A toothed plate on the swing jaw of a rock crusher is held by this part at its upper end, against 225 kN of lift. Datums are the jaw's flat bed and the underside of a lip that stands square to it, 47 mm out. The plate is 980 mm wide and 85 mm thick. Its upper end meets the bed 80 mm below the lip and falls away from the bed at 15 degrees. Four 24 mm holes come through the jaw for M20 pull bolts with square heads, 30 mm across flats and 12.5 mm high, at ±150 and ±400 mm from the middle. They cross the bed 46.5 mm below the lip and rise 11 degrees toward the chamber. The bolts are tightened from behind, where the heads cannot be held. The chamber is 1000 mm wide, and falling rock passes in front. 40 a year.

The space between lip and plate widens away from the bed, so a wedge drawn toward the bed forces the plate down. It is milled from C45 flat bar: flat on top, cut to the plate's 15 degrees below, and 980 mm long to cover the whole plate.

At 200 N m each M20 bolt pulls about 50 kN. With friction of 0.15 on both faces, four bolts press the plate down with about 200 × 0.98 / (0.435 + 0.15) = 335 kN, against 225 kN of lift.

The wedge starts 10 mm off the bed, which is its travel for tightening. It is 62 mm deep and ends 72 mm from the bed, behind the plate's 85 mm.

Each bolt head sits in a pocket 32 mm wide, which stops it turning while the nut is tightened from behind. The pocket's floor is about 30 mm under the front face, so the 12.5 mm head is out of the rock's way. The bolt holes are 24 mm, which leaves the M20 bolts room to shift as the wedge moves.

CAD program (FreeCAD, mm):

```python
"""Clamp wedge. Drawn in, it slides under the jaw's lip and forces the plate down.

x runs along the wedge from its middle, y out of the jaw's bed, z up the plate; the bed lies at y = 183 and the lip's underside at z = -115.
"""

from math import radians, tan

import FreeCAD as App
import Part
from FreeCAD import Vector

BACK_AT = (-118, -220)
BACK_SLOPE = 11
BED_Y = 183
LIP_Z = (-115, -80)
WEDGE_BOLT_XS = (-400, -150, 150, 400)
WEDGE_HOLE = 24
WEDGE_POCKET = (32, 90, 9)
WEDGE_POCKET_RISE = 20
WEDGE_Y, WEDGE_HEAD = (193, 255), 350  # its back and face; the bolt head's seat, from the jaw's back
PLATE_LENGTH, PLATE_THICK, PLATE_FOOT, DOVETAIL = 700, 85, -895, 15
MOVING_HALF = 490
X = Vector(1, 0, 0)

JAW_BACK = App.Placement(Vector(0, *BACK_AT), App.Rotation(X, 90 + BACK_SLOPE))  # z looks out of the back, y up it


def prism(outline, xs):
    """An outline of the side view, drawn out between two values of x."""
    points = [Vector(min(xs), y, z) for y, z in outline]
    face = Part.Face(Part.makePolygon(points + points[:1]))
    return face.extrude(X * (max(xs) - min(xs)))


def wedge_section():
    on_plate = [(y, PLATE_FOOT + PLATE_LENGTH - (y - BED_Y) * tan(radians(DOVETAIL))) for y in WEDGE_Y]
    return [*on_plate, (WEDGE_Y[1], LIP_Z[0]), (WEDGE_Y[0], LIP_Z[0])]


wedge = prism(wedge_section(), (-MOVING_HALF, MOVING_HALF))

width, height, radius = WEDGE_POCKET
cutters = []
for x in WEDGE_BOLT_XS:
    corner = Vector(x - width / 2, WEDGE_POCKET_RISE - height / 2, -WEDGE_HEAD - PLATE_THICK)
    pocket = Part.makeBox(width, height, PLATE_THICK, corner)
    pocket = pocket.makeFillet(radius, [e for e in pocket.Edges if e.BoundBox.ZLength > PLATE_THICK / 2])
    hole = Part.makeCylinder(WEDGE_HOLE / 2, 2 * PLATE_THICK, Vector(x, 0, -WEDGE_HEAD - PLATE_THICK))
    cutters += [pocket.transformed(JAW_BACK.toMatrix()), hole.transformed(JAW_BACK.toMatrix())]

result = wedge.cut(cutters).removeSplitter()
Part.show(result)
```
